Between its two ball-shaped ends, a kiosk's canopy needs a smooth white skin over 1,570 mm of straight length, from the rim up to the crest on each side. Taking the canopy's lengthwise axis at rim height and mid-length as datum, the end skins are flush at 820 mm outside radius, and four ribs offer 815 mm radius edges at 371 and 785 mm to either side of the middle, 18 mm wide, of which the outer two are shared half and half with the end skins. Two LED strips 35 mm wide are bonded along the outside, 3.7° and 9.5° above the rim. The skin carries its own weight, the strips and cleaning, in sun up to 50 °C, and a ceiling panel's edge backs it at the rim, where people lean; 200 are needed a year.

This stretch curves one way only, so it needs no forming tool of its own: flat ASA sheet is laser cut and bent hot to the radius. ASA also takes the sun. The 820 and 815 mm radii fix the thickness at 5 mm.

I make it a quarter of a cylinder, 1,570 mm long. A half hoop in one piece would avoid the seam at the crest, but its blank would be about 2.57 m wide and awkward to handle hot. A quarter needs 1.28 m, weighs about 11 kg, and the same piece turned round serves the other side.

There are no holes. The skin is bonded to the ribs and the strips are bonded to it. The ends stop at the middle of the outer ribs, which leaves each skin 9 mm of rib. Heat is the weak point: 30 K lengthens the sheet by about 4 mm, which adhesive and sheet must absorb. That needs a test.

The model, in CadQuery:

```python
"""Canopy side."""

from math import cos, radians, sin
import cadquery as cq

CAPSULE_R = 820
STRAIGHT = 785  # half of the cylindrical part
SHELL = 5


def polar(r, angle):
    return r * cos(radians(angle)), r * sin(radians(angle))


def side_section(angle):
    inner_r = CAPSULE_R - SHELL
    return (
        cq.Workplane("XZ")
        .moveTo(inner_r, 0)
        .lineTo(CAPSULE_R, 0)
        .threePointArc(polar(CAPSULE_R, angle / 2), polar(CAPSULE_R, angle))
        .lineTo(*polar(inner_r, angle))
        .threePointArc(polar(inner_r, angle / 2), (inner_r, 0))
        .close()
    )


shell = side_section(90).extrude(STRAIGHT, both=True)

result = shell
```
